The plate carries an upright spindle motor above a press cylinder.

- Datum: spindle axis x = y = 0.
- Motor on top: IEC 71 B14 face, pilot 70 × 2.5 high, four M6 threads 11 deep on an 85 circle at 45°. Its body is up to 138 in diameter. Mass 6.4 kg, torque up to 5 N·m.
- Below: four pillars, 18 in diameter, centred at x = ±55, y = ±55. An M8 screw runs down through the plate and each pillar.
- A 26 mm drive sleeve on the motor's shaft reaches up to 8 mm below the motor's face.
- The shaft drives a sliding hexagon, which accepts a few tenths of misalignment.
- The whole head moves sideways and up and down with the machine's axes.
- 30 a year.

Torque is a small load: 5 N·m on four pillars at a radius of 78 mm is 16 N each. What counts is that the motor sits square and central.

The plate is 12 mm 6061, laser-cut to 130 square, which just covers the pillars' outer edges at 64. Bore and holes are then machined in one set-up, so that they are true to each other. The 70 bore takes the motor's pilot and goes right through, which also gives the drive sleeve its way.

The M6 screws enter from below. At 12 mm thick, an M6 × 20 reaches 8 mm into the motor's 11 mm threads. Between those holes and the bore 4.2 mm of metal remain.

The M8 holes are 9 mm, so the motor can be shifted half a millimetre to line up before the screws are tightened.

The model, in FreeCAD:

```python
"""Motor plate."""

import math
import FreeCAD as App
import Part
from FreeCAD import Vector

DOWN = Vector(0, 0, -1)
SIDES = (-1, 1)
CLEAR = {3: 3.4, 4: 4.5, 5: 5.5, 6: 6.6, 8: 9, 10: 11, 12: 13.5}
END_CAP_W = 130
TIE = 55
MOTOR_PLATE_T = 12
MOTOR_PILOT = 70
MOTOR_CIRCLE = 85


def four(u, v):
    return [(a * u, b * v) for a in SIDES for b in SIDES]


def on_circle(d, angles=(45, 135, 225, 315)):
    return [(d / 2 * math.cos(math.radians(a)), d / 2 * math.sin(math.radians(a))) for a in angles]


def rods(points, way, d, length):
    return [Part.makeCylinder(d / 2, length, Vector(*p), way) for p in points]


def stepped_bore(at, way, steps):
    """Bores (diameter, depth) on one axis, the mouth chamfered."""
    tools = [Part.makeCylinder(d / 2, depth, Vector(*at), way) for d, depth in steps]
    tools.append(Part.makeCone(steps[0][0] / 2 + 0.5, steps[0][0] / 2, 0.5, Vector(*at), way))
    return tools


plate = Part.makeBox(END_CAP_W, END_CAP_W, MOTOR_PLATE_T, Vector(-END_CAP_W / 2, -END_CAP_W / 2, 0))
plate = plate.makeFillet(6, [e for e in plate.Edges if e.BoundBox.ZLength > MOTOR_PLATE_T / 2])

for tool in stepped_bore((0, 0, MOTOR_PLATE_T), DOWN, [(MOTOR_PILOT, MOTOR_PLATE_T)]):
    plate = plate.cut(tool)
holes = rods([(x, y, MOTOR_PLATE_T) for x, y in four(TIE, TIE)], DOWN, CLEAR[8], MOTOR_PLATE_T)
holes += rods([(x, y, MOTOR_PLATE_T) for x, y in on_circle(MOTOR_CIRCLE)], DOWN, CLEAR[6], MOTOR_PLATE_T)
for hole in holes:
    plate = plate.cut(hole)

result = plate.removeSplitter()
Part.show(result)
```
